Please design the middle segment of a prosthetic middle finger. It has a hinge at each end, parallel and 25 mm apart. Between them the finger tapers from 18.4 to 17.4 mm thick, and the hinges lie 1 mm above mid-thickness. At rest this segment is bent 41° from the one before it, and the fingertip a further 18°.

Both joints open 14°. The root one closes 65° and the far one 55°, and each neighbour's face provides half. Both hinges are the same rubber strip, 10 × 2 mm and 8 mm free, held arched by 36°, with a 6.5 mm tab for this segment. A 1 mm cord passes 5.2 and 5 mm under the hinges, with up to 60 N.

A 20 N push back on the fingertip, 46.5 mm from the root hinge, must not tear it off. Indoor use, 150 a year in varying sizes.

Two hinges, two tabs and a cord have to share 25 mm of length. The tabs lie end to end in blind slots, 10.3 mm wide and 2.3 mm high, with about 4 mm of solid material between them. The cord takes the room below, in a 2.5 mm bore that bows 0.8 mm toward the pad.

The end faces serve as stops. Above the hinges they stand back about 1 mm, which closes up after 14° of opening. Below, they lean 32.5° at the root and 27.5° at the far end.

The backward push levers on the root seam, 8.2 mm above the hinge, and pulls its strip with 20 × 46.5/8.2 = 113 N. So the slots are glued, and each roof steps up by about 1.1 mm halfway along the tab to lock the glue in.

It is printed in PLA, upright. At the far end the step's face is leaned by 35°, because there it faces the bed and its lip would otherwise start in mid-air. It still overhangs, but only as a ledge of about 1.1 mm that grows out from the slot's roof.

The part in build123d (millimetres):

```python
"""The middle finger's middle segment.

The origin is on the root hinge, whose axis is Y; Z points to the back of the finger. X runs midway between this segment and the one before it,
so the segment slopes 20.5 degrees from X toward the pad.
"""

import math
from collections import namedtuple
from build123d import *

Link = namedtuple("Link", "width thick web tab bend key")
KNUCKLE_LINK, FINGER_LINK, THUMB_LINK = Link(11.5, 2, 11, 8, 60, 3), Link(10, 2, 8, 6.5, 36, 0.5), Link(13, 3, 10.5, 9, 18, 0.8)
LINK_TILTS = {("Thumb", 0): -8, ("Thumb", 1): 7, ("Little", 1): 14, ("Little", 2): 3}  # raise the far tab, to keep clear of skin, bore and next pocket
KEY_STEP = 1.2
KEY_LEAN = 35  # at a finger segment's far end, where the step faces the printer's bed
GLUE_LINE = 0.15
Digit = namedtuple("Digit", "knuckle fan droop roll lengths bends radii levers ratios")
DIGITS = {
    "Thumb": Digit((62.5, -53.3, -19.5), -1, 17, 108, (29.5, 24.5), (42, -8), (10.3, 9.3, 8.2), (9.8, 8.5), (0.13, 1.42)),
    "Index": Digit((110, -19.5, 19), 9, 13, 0, (32, 22.5, 23.5), (10, 42, 23), (10.2, 9.4, 8.6, 8), (8.4, 6.4, 5.2), (1.3, 0.75, 0.55)),
    "Middle": Digit((102.5, 1.5, 22.5), 5, 9, -3, (39, 25, 25), (10, 41, 18), (9.8, 9.2, 8.7, 8.2), (7, 5.2, 5), (1.45, 0.9, 0.8)),
    "Ring": Digit((97.5, 21.5, 21.5), 5, 5, -6, (37.5, 23.5, 24.5), (10, 42, 17), (9.4, 9, 8.5, 8), (7, 5.2, 5), (1.45, 0.9, 0.8)),
    "Little": Digit((90, 40.5, 12.5), 4, 8, -13, (26, 18, 20.5), (10, 37, 15), (8.8, 8.3, 7.7, 7.2), (6.5, 5.2, 5), (1.3, 0.95, 0.8))}
FINGER_RANGES = ((-18, 65), (-14, 65), (-14, 55))
THUMB_RANGES = ((-9, 55), (-18, 60))
BREADTH = 0.98  # width to thickness
SWELL, ARCH = 0.3, 0.5  # of a segment, halfway between its joints
TIP_SWELL, TIP_DOME = 0.4, 1.15  # the dome's length to its radius
TIP_LIFT = 1.5  # the tip curls toward the nail
FINGER_RISE, THUMB_RISE = 1, 2  # of the hinges, above the middle of the section
FINGER_FULLNESS, THUMB_FULLNESS = 2.4, 2.2
CORD_HOLE_D = 2.5
BORE_SAG = 0.9  # it passes under the pockets, and a taut cord still runs straight through
KNOT_D, KNOT_DEPTH, KNOT_COVER = 3.6, 3.5, 3.2  # the knot's room lies low, clear of the link's pocket
LANE_PLAY = 0.4  # beside a finger, where the next knuckle stands further out
SCOOP_W = 14.6
SCOOP_BACK = 42
CHEEK_BACK, TONGUE_PLAY = 17, 0.3
PROW_FORE, PROW_R = 45, 10  # between the fingers the cheeks run on past the hinge, and keep the tongues from twisting at every angle
OUTER_CHEEKS = {"Index": (-1, 7), "Little": (1, 4.5)}  # side, and how far under the hinge it ends before it gets thinner than two beads
THUMB_BACK = 33
PAD_HOLES, PAD_GROOVE = (9.5, 3.5), 1.6  # from the fingertip; between them the cord lies sunk in the pad
LOOP_BACK, FINGER_LOOP_DEPTH, THUMB_LOOP_DEPTH = 2.5, 3, 5  # where the far hole meets the cord's bore


def tan(degrees):
    return math.tan(math.radians(degrees))


def oval(turn, fullness):
    """A point of the unit section: 2 is a circle, more is squarer."""
    c, s = math.cos(turn), math.sin(turn)
    r = (abs(c) ** fullness + abs(s) ** fullness) ** (-1 / fullness)
    return r * c, r * s


def ring(points):
    """A smooth closed section through points."""
    return Wire([Edge.make_spline([Vector(p) for p in points], periodic=True, parameters=list(range(len(points) + 1)))])


def oval_section(place, half_w, z0, z1, fullness, count=20):
    """A section across the X axis of place."""
    spots = [oval(2 * math.pi * (k / count - 0.25), fullness) for k in range(count)]
    return Face(ring([(place * Pos(0, u * half_w, (z0 + z1) / 2 + v * (z1 - z0) / 2)).position for u, v in spots]))


def rod(start, end, d, past=0):
    """A round tool from start to end, running past both."""
    way = (Vector(end) - Vector(start)).normalized()
    return Solid.make_cylinder(d / 2, (Vector(end) - Vector(start)).length + 2 * past, Plane(Vector(start) - way * past, z_dir=way))


def across(sketch, y0, y1):
    """A sketch in XZ as a tool from y0 to y1."""
    return Solid.extrude((Plane.XZ.offset(-y0) * sketch).face(), (0, y1 - y0, 0))


DOME = [(math.sin(math.radians(a)), math.cos(math.radians(a))) for a in range(0, 85, 12)]  # along, across


def joint_range(name, k):
    return (THUMB_RANGES if name == "Thumb" else FINGER_RANGES)[k]


def hinge_rise(name):
    return THUMB_RISE if name == "Thumb" else FINGER_RISE


def next_joint(name, k):
    d = DIGITS[name]
    return Rot(0, d.bends[k] / 2, 0) * Pos(d.lengths[k], 0, 0) * Rot(0, d.bends[k + 1] / 2, 0)


def wedge_angles(name, k):
    """How far the faces under a joint lean back and forward; together they are its closing travel."""
    closing = joint_range(name, k)[1]
    back = closing / 2 if k else THUMB_BACK if name == "Thumb" else SCOOP_BACK
    return back, closing - back


def seam_half(name, k):
    """Half the seam over a joint, which shuts at the end of its opening travel."""
    return (DIGITS[name].radii[k] - hinge_rise(name)) * tan(-joint_range(name, k)[0] / 2)


def gap_sketch(seam, back, fore=None, reach=30):
    """The seam and the wedge of a joint. Without fore, all that lies ahead goes too."""
    ahead = [(seam, reach), (seam, -seam / tan(fore)), (reach * tan(fore), -reach)] if fore else [(reach, reach), (reach, -reach)]
    with BuildSketch() as gap:
        Polygon((-seam, reach), (-seam, -seam / tan(back)), (-reach * tan(back), -reach), *ahead[::-1], align=None)
    return gap.sketch


def link_of(name, k):
    """The thumb's end joint takes a knuckle link. It curls ahead of the stiff base, and so meets the index when that has come round."""
    return (THUMB_LINK, KNUCKLE_LINK)[k] if name == "Thumb" else FINGER_LINK if k else KNUCKLE_LINK


def tab_root(link):
    """Where the arched web runs into the +X tab; X points along the tab. The web's ends lie level with the hinge, about which it then rolls."""
    return Pos(link.web / math.radians(link.bend) * math.sin(math.radians(link.bend / 2)), 0, 0) * Rot(0, link.bend / 2, 0)


def link_tilt(name, k):
    return Rot(0, -LINK_TILTS.get((name, k), 0), 0)


def lip_radius(name, k):
    """A pocket's floor falls away from the tab's root no faster than the web may bend."""
    link, (opening, closing) = link_of(name, k), joint_range(name, k)
    return link.web / math.radians(link.bend + closing - opening) - link.thick / 2 - GLUE_LINE


def link_pocket(name, k, side):
    """The blind slot for the tab ahead of a joint (1) or behind it (-1), with the room for the glue's key and that for the web."""
    link, root = link_of(name, k), tab_root(link_of(name, k))
    half, end = link.thick / 2 + GLUE_LINE, link.tab + GLUE_LINE
    step, stop, up = Vector(link.tab / 2, half), Vector(end, half), Vector(0, 1).rotate(Axis.Z, link.bend / 2)
    lean = KEY_LEAN if link is FINGER_LINK and side < 0 else 0
    with BuildSketch() as pocket:
        with BuildLine():
            slot = Polyline((-link.web, half), step, step + up.rotate(Axis.Z, -lean) * KEY_STEP, stop + up * link.key, stop, (end, -half), (0, -half))
            lip = JernArc(slot @ 1, (-1, 0), lip_radius(name, k), 90)
            Polyline(lip @ 1, (-link.web, (lip @ 1).Y), slot @ 0)
        make_face()
    return link_tilt(name, k) * Rot(0, 0, 0 if side > 0 else 180) * root * across(pocket.sketch, -link.width / 2 - GLUE_LINE, link.width / 2 + GLUE_LINE)


def cord_mouth(name, k, side):
    """Where the cord leaves the wedge's face behind (-1) or ahead (1) of a joint, in that joint's frame."""
    reach = DIGITS[name].levers[k] / math.cos(math.radians(joint_range(name, k)[1] / 2))
    return Vector(0, 0, -reach).rotate(Axis.Y, -side * wedge_angles(name, k)[side > 0])


def bore_path(name, k):
    """The cord's way through segment k, from the wedge at its root to the next."""
    start, end = cord_mouth(name, k, 1), (next_joint(name, k) * Pos(cord_mouth(name, k + 1, -1))).position
    return Edge.make_three_point_arc(start, (start + end) / 2 - (0, 0, BORE_SAG), end)


def bore(name, k, past=4.5):
    arc = bore_path(name, k)
    path = Edge.make_three_point_arc(arc @ 0 - arc % 0 * past, arc @ 0.5, arc @ 1 + arc % 1 * past)
    return Solid.sweep(Face(Wire.make_circle(CORD_HOLE_D / 2, Plane(path @ 0, z_dir=path % 0))), Wire([path]))


def tip_cord(name):
    """The corners of the cord's loop in a fingertip: the bend inside, and the mouths of the far and the near hole in the pad."""
    d = DIGITS[name]
    along, length, r = Rot(0, d.bends[-1] / 2, 0), d.lengths[-1], d.radii[-1]
    rises = [max(1 - x / (TIP_DOME * r), 0) for x in PAD_HOLES]
    near, far = ((length - x, TIP_LIFT * a * a - hinge_rise(name) - r * math.sqrt(1 - a * a)) for x, a in zip(PAD_HOLES, rises))
    depth = THUMB_LOOP_DEPTH if name == "Thumb" else FINGER_LOOP_DEPTH
    return [(along * Pos(x, 0, z)).position for x, z in ((far[0] - LOOP_BACK, -depth), far, near)]


def prow_sketch(radius, fore):
    """A sector under a knuckle's hinge, from behind its wedge to fore degrees ahead of straight down."""
    with BuildSketch() as prow:
        with BuildLine():
            rim = CenterArc((0, 0), radius, -90 - SCOOP_BACK, SCOOP_BACK + fore)
            Polyline(rim @ 1, (0, 0), rim @ 0)
        make_face()
    return prow.sketch


def lane_half(name):
    return DIGITS[name].radii[0] + LANE_PLAY


def has_prow(name, side):
    return name not in OUTER_CHEEKS or OUTER_CHEEKS[name][0] != side


def tongue_relief(name, side):
    """What a finger's root gives up on one side to the palm's cheek, and to its prow: a flat that runs out at 45 degrees."""
    half, closing = SCOOP_W / 2 - TONGUE_PLAY, joint_range(name, 0)[1]
    tools = [across(gap_sketch(seam_half(name, 0), CHEEK_BACK, closing - CHEEK_BACK), side * half, side * SCOOP_W)]
    if has_prow(name, side):
        with BuildPart() as scallop:
            for out in (0, lane_half(name) - half):
                with BuildSketch(Plane.XZ.offset(-side * (half + out))):
                    add(prow_sketch(PROW_R + TONGUE_PLAY + out, PROW_FORE + closing))
            loft()
        tools.append(scallop.part)
    return tools


def digit_section(name, place, r, rise=0):
    middle = rise - hinge_rise(name)
    return oval_section(place, r * BREADTH, middle - r, middle + r, THUMB_FULLNESS if name == "Thumb" else FINGER_FULLNESS)


name = "Middle"
k = 1

d = DIGITS[name]
is_tip, along, length = k == len(d.lengths) - 1, Rot(0, d.bends[k] / 2, 0), d.lengths[k]
r0, r1 = d.radii[k : k + 2]
if is_tip:
    dome, count = TIP_DOME * r1, 6
    sections = [digit_section(name, along * Pos((length - dome) * t, 0, 0) * Rot(0, -d.bends[k] / 2 * (1 - t) ** 2, 0), r0 + (r1 - r0) * t + 4 * TIP_SWELL * t * (1 - t)) for t in (i / count for i in range(count))]
    sections += [digit_section(name, along * Pos(length - dome * (1 - a), 0, 0), r1 * b, TIP_LIFT * a * a) for a, b in DOME]
else:
    sections = [digit_section(name, Location(), r0), digit_section(name, along * Pos(length / 2, 0, 0), (r0 + r1) / 2 + SWELL, ARCH), digit_section(name, next_joint(name, k), r1)]
root_mouth = cord_mouth(name, k, 1)
with BuildPart() as segment:
    loft(sections)
    add(across(gap_sketch(seam_half(name, k), *wedge_angles(name, k)), -20, 20), mode=Mode.SUBTRACT)
    if k == 0 and name != "Thumb":  # a tongue that swings between the cheeks of the palm's scoop
        for tool in tongue_relief(name, 1) + tongue_relief(name, -1):
            add(tool, mode=Mode.SUBTRACT)
    add(link_pocket(name, k, 1), mode=Mode.SUBTRACT)
    if is_tip:
        bend, far, near = tip_cord(name)
        add(rod(root_mouth, bend, CORD_HOLE_D, past=1.2), mode=Mode.SUBTRACT)
        depth = r0 + hinge_rise(name) - KNOT_COVER
        knot, inward = root_mouth * (depth / -root_mouth.Z), (bend - root_mouth).normalized()
        add(rod(knot - inward * KNOT_D, knot + inward * KNOT_DEPTH, KNOT_D), mode=Mode.SUBTRACT)
        add(rod(bend, far * 2 - bend, CORD_HOLE_D - 0.1, past=0.8), mode=Mode.SUBTRACT)
        add(rod(near * 2 - (root_mouth + bend) / 2, (root_mouth + bend) / 2, CORD_HOLE_D - 0.2), mode=Mode.SUBTRACT)
        sink = Vector(0, 1, 0).cross(near - far).normalized() * PAD_GROOVE / 2
        add(Solid.extrude(Face(Wire.make_polygon([p - (0, PAD_GROOVE / 2, 0) for p in (far + sink, near + sink, near - sink * 3, far - sink * 3)])), (0, PAD_GROOVE, 0)), mode=Mode.SUBTRACT)
    else:
        end = next_joint(name, k)
        add(end * across(gap_sketch(seam_half(name, k + 1), *wedge_angles(name, k + 1)), -20, 20), mode=Mode.SUBTRACT)
        add(end * link_pocket(name, k + 1, -1), mode=Mode.SUBTRACT)
        add(bore(name, k), mode=Mode.SUBTRACT)

result = segment.part
```
